Two parallel PVC tubes, 34 mm outside with a 1.5 mm wall and 44 mm between centres, bring a pool cleaner's water up to one hose swivel, and this part joins them. Take the line midway between the tubes as datum. The tubes enter 20 mm. The swivel's bush sits on this line: 46.4 mm outside, reaching 21 mm in, followed by a 45.4 mm ring to 29.5 mm. It locks by a part turn, with two opposite hooks 20 mm wide and 2 mm thick, 25 mm from the axis and 2 mm below the end face, inside a skirt of 52.2 mm bore. A bumper strap's end, 16 x 4.4 mm, runs parallel to the tubes 46.5 mm from the datum, in their plane and beyond the lower tube, with barbs 21.4 mm from its stop. Expect 100 N from a hand, 40 N from the strap or hooks, 1.6 bar pressure swings, chlorinated water and 30,000 a year.

Permanent, tight joints to PVC tubes point to solvent cement, and so to ABS, with cement of the transition grade that is made for ABS on PVC. The sockets are 20 mm deep. Their bore is 34.1 mm at the floor and 34.5 mm at the mouth, which leaves a film of cement 0.05 to 0.26 mm thick.

Two oval legs lead from the sockets into a barrel of 52 mm outside and about 46 mm bore, with a round bottom. A web in the fork braces the sockets, and a ridge along the upper one ties the cross ribs together.

Three ribs of 2.4 mm run across both sockets and carry the strap's slot. They span 21.2 mm, so the barbs snap out behind the last one, and they cost less plastic than a solid block.

The barrel's neck has two lugs 1.9 mm thick. The hooks turn in under them, over a 0.55 mm pip and against a stop. One core forms the barrel, a forked mould half the sockets, and two jaws the outside.

CAD program (build123d, mm):

```python
"""Junction head. Z runs along the brief's datum, from the tubes' end at z = 0 to the swivel's end at z = 96; +Y points to the upper tube."""

from math import radians, sqrt, tan
from build123d import *

DRAFT = 0.6
PLAY = 0.2
LEAD_IN = 0.6
TUBE_D, TUBE_WALL, TUBE_PITCH = 34, 1.5, 44
SOCKET_D, SOCKET_BORE = 39.5, 34.1
HEAD_SOCKET = 20
HEAD_L = 98
TUBE_V = TUBE_PITCH / 2
PASSAGE_D = TUBE_D - 2 * TUBE_WALL + 0.6
RIB_T = 2.4
RIB_R = 19
RIB_WAIST = 16.5
HEAD_RIB_V = 53
HEAD_RIBS = (1.6, 11, 20.4)
HEAD_RIB_TIP = 23
RIDGE_T, RIDGE_V = 2.4, 46
STRAP_W = 16
STRAP_T = 4.4
STRAP_V = -46.5
BARREL_D, BARREL_BORE, DOME_AT, DOME_H, DOME_RISE = 52, 45.6, 44, 17, 10
BARREL_RIBS = (60, 72)
BARREL_RIB_D = 59
LIP_L = 6
BRANCH_ROWS = [(22, 2.6, 41.4, 19.4), (29, 3, 40, 19), (38, 3.3, 35, 18.3), (47, 3.7, 28.8, 17.6), (57, 4, 24, 15)]
WAY_ROWS = [(HEAD_SOCKET, TUBE_V - PASSAGE_D / 2, TUBE_V + PASSAGE_D / 2, PASSAGE_D / 2), (29, 6.7, 36.8, 15.6), (38, 7.5, 32, 14.8), (47, 8.6, 25.8, 13.6), (57, 10, 21, 11)]
BUSH_FLANGE_T = 2
BAYONET_NECK_D = 49.6
BAYONET_W = 26
BAYONET_T = 1.9
HOOK_W = 20
PIP_R = 1.5
PIP_H = 0.55
BASE = (Align.CENTER, Align.CENTER, Align.MIN)
K = tan(radians(DRAFT))


def outline(*points):
    with BuildSketch() as sketch:
        with BuildLine():
            Polyline(*points, close=True)
        make_face()
    return sketch.sketch


def oblong(width, height, corner=0, at=(0, 0)):
    with BuildSketch() as sketch:
        with Locations(at):
            RectangleRounded(width, height, corner) if corner else Rectangle(width, height)
    return sketch.sketch


def turned(section, arc=360):
    """A body of revolution about Z, from a sketch or from (radius, height) corners."""
    section = outline(*section) if isinstance(section, list) else section
    with BuildPart() as part:
        revolve(Rot(0, 0, -arc / 2 if arc < 360 else 0) * (Plane.XZ * section), Axis.Z, arc)
    return part.part


def drawn(sketch, length, plane=Plane.XY, draft=DRAFT):
    """A sketch extruded from a plane, with draft."""
    with BuildPart() as part:
        extrude(sketch, length, taper=draft)
    return plane.location * part.part


def across(side_view, half, draft=DRAFT):
    """A side view drawn to both sides of the parting plane x = 0."""
    with BuildPart() as part:
        add(drawn(side_view, half, Plane.YZ, draft))
        mirror(about=Plane.YZ)
    return part.part


def socket_bore(depth):
    """A cement socket for the 34 mm tube, from its floor at z = 0 to its mouth."""
    r = SOCKET_BORE / 2
    mouth = r + depth * K
    return turned([(0, 0), (r, 0), (mouth, depth - LEAD_IN), (mouth + LEAD_IN, depth), (0, depth)])


def socket_rib(station, plan):
    """A cross rib that stands out from the sockets."""
    with BuildPart() as part:
        add(across(oblong(3 * HEAD_RIB_V, RIB_T, at=(0, station)), RIB_R + 1))
        extrude(Pos(0, 0, station) * plan, RIB_T, both=True, mode=Mode.INTERSECT)
    return part.part


SLOT_W, SLOT_T = STRAP_W + 2 * PLAY, STRAP_T + 2 * PLAY


def branch(side, rows, grow=0, ruled=False):
    """One leg of the Y, or its water way, from its socket into the barrel."""
    circle = Wire.make_circle(1, Plane((0, 0, 0), x_dir=(0, -side, 0), z_dir=(0, 0, 1)))
    with BuildPart() as part:
        for station, near, reach, half in rows:
            with BuildSketch(Plane((0, side * (reach + near) / 2, station))):
                add(Face(circle.transform_geometry(Matrix([[half + grow, 0, 0, 0], [0, (reach - near) / 2 + grow, 0, 0], [0, 0, 1, 0]]))))
        loft(ruled=ruled)
    return part.part


def barrel(r, dome, top):
    """The swivel barrel with its round bottom; top: the corners from its wall to the axis."""
    with BuildSketch() as sketch:
        with BuildLine():
            FilletPolyline((0, DOME_AT - dome), (r, DOME_AT - dome + r * tan(radians(DOME_RISE))), (r, DOME_AT), radius=dome - 3)
            Polyline((r, DOME_AT), *top, (0, HEAD_L), (0, DOME_AT - dome))
        make_face()
    return turned(sketch.sketch)


def bore_radius(depth):
    """The barrel's bore radius at a depth below z = HEAD_L, the bush's outer face, 2 mm beyond the barrel's mouth."""
    return BARREL_BORE / 2 + (HEAD_L - DOME_AT - depth) * K


HEAD_TOP = HEAD_L - BUSH_FLANGE_T


def barrel_room():
    mouth = bore_radius(BUSH_FLANGE_T)
    return barrel(BARREL_BORE / 2, DOME_H - 3, [(mouth - 0.01, HEAD_TOP - 1), (mouth + 0.3, HEAD_TOP), (mouth + 0.3, HEAD_L)])


def bayonet_lug():
    """One of two lugs on the head's neck; the bush's hook turns in under it, over a pip and against a stop."""
    neck, out, shoulder = BAYONET_NECK_D / 2, BARREL_D / 2, HEAD_L - LIP_L - PLAY
    under, hook = HEAD_TOP - BAYONET_T, HOOK_W / 2 + PLAY
    with BuildPart() as part:
        add(turned([(neck - 0.5, shoulder), (out, shoulder), (out, HEAD_TOP - 0.4), (out - 0.4, HEAD_TOP), (neck - 0.5, HEAD_TOP)], 120))
        Box(3 * out, BAYONET_W, 3 * HEAD_L, mode=Mode.INTERSECT)
        with Locations((0, -hook, under)):
            Box(3 * out, BAYONET_W, LIP_L, align=(Align.CENTER, Align.MIN, Align.MAX), mode=Mode.SUBTRACT)
        at, y = neck + PIP_H - PIP_R, hook + PIP_R / 2
        with BuildPart(mode=Mode.PRIVATE) as pip:
            with Locations((sqrt(at ** 2 - y ** 2), y, shoulder)):
                Cylinder(PIP_R, under - shoulder, align=BASE)
            Cylinder(neck - 0.5, 3 * HEAD_L, mode=Mode.SUBTRACT)
        add(pip.part)
    return part.part


def head_slot():
    long = HEAD_RIBS[-1] + RIB_T
    return drawn(oblong(SLOT_W + 2 * long * K, SLOT_T + 2 * long * K, at=(0, STRAP_V)), long)


r, rib = BARREL_D / 2, BARREL_RIB_D / 2
ribs = [point for z in BARREL_RIBS for point in ((r, z - 1.1), (rib, z - 0.6), (rib, z + 0.6), (r, z + 1.1))]
neck, shoulder, tip = BAYONET_NECK_D / 2, HEAD_L - LIP_L - PLAY, HEAD_RIB_TIP / 2
side = [(tip, HEAD_RIB_V), (RIB_R, TUBE_V + 4), (RIB_R, TUBE_V), (RIB_WAIST, TUBE_V - 4)]
side += [(x, -v) for x, v in side[::-1]]
with BuildSketch() as plan:
    add(outline(*side, *[(-x, v) for x, v in side[::-1]]))
    fillet([v for v in plan.vertices() if abs(v.Y) > HEAD_RIB_V - 1], 3)
with BuildPart() as part:
    add(barrel(r, DOME_H, [*ribs, (r, shoulder), (neck, shoulder), (neck, HEAD_TOP), (neck - 2, HEAD_TOP)]))
    add([bayonet_lug(), Rot(0, 0, 180) * bayonet_lug()])
    for side in (1, -1):
        add(branch(side, BRANCH_ROWS))
        with Locations(Location((0, side * TUBE_V, 0), (0, 0, -90 * side))):
            Cone(SOCKET_D / 2, BRANCH_ROWS[0][3] + 0.1, BRANCH_ROWS[0][0], align=BASE)
    # cross ribs that run into both sockets; a ridge on the upper socket (+Y), a web in the fork
    add([socket_rib(station, plan.sketch) for station in HEAD_RIBS])
    extrude(Plane.YZ * outline((TUBE_V, 1), (RIDGE_V, 1), (RIDGE_V, HEAD_RIBS[-1]), (TUBE_V, HEAD_RIBS[-1]), (4, DOME_AT - DOME_H + 1), (-4, DOME_AT - DOME_H + 1), (-TUBE_V, HEAD_RIBS[-1]),
                               (TUBE_V - 1, HEAD_RIBS[-1])), RIDGE_T / 2, both=True)
    # water ways and the slot for the strap
    add(barrel_room(), mode=Mode.SUBTRACT)
    for side in (1, -1):
        add(branch(side, WAY_ROWS, ruled=True), mode=Mode.SUBTRACT)
        add(Pos(0, side * TUBE_V, HEAD_SOCKET) * Rot(180, 0, 0) * socket_bore(HEAD_SOCKET), mode=Mode.SUBTRACT)
    add(head_slot(), mode=Mode.SUBTRACT)

result = part.part
```
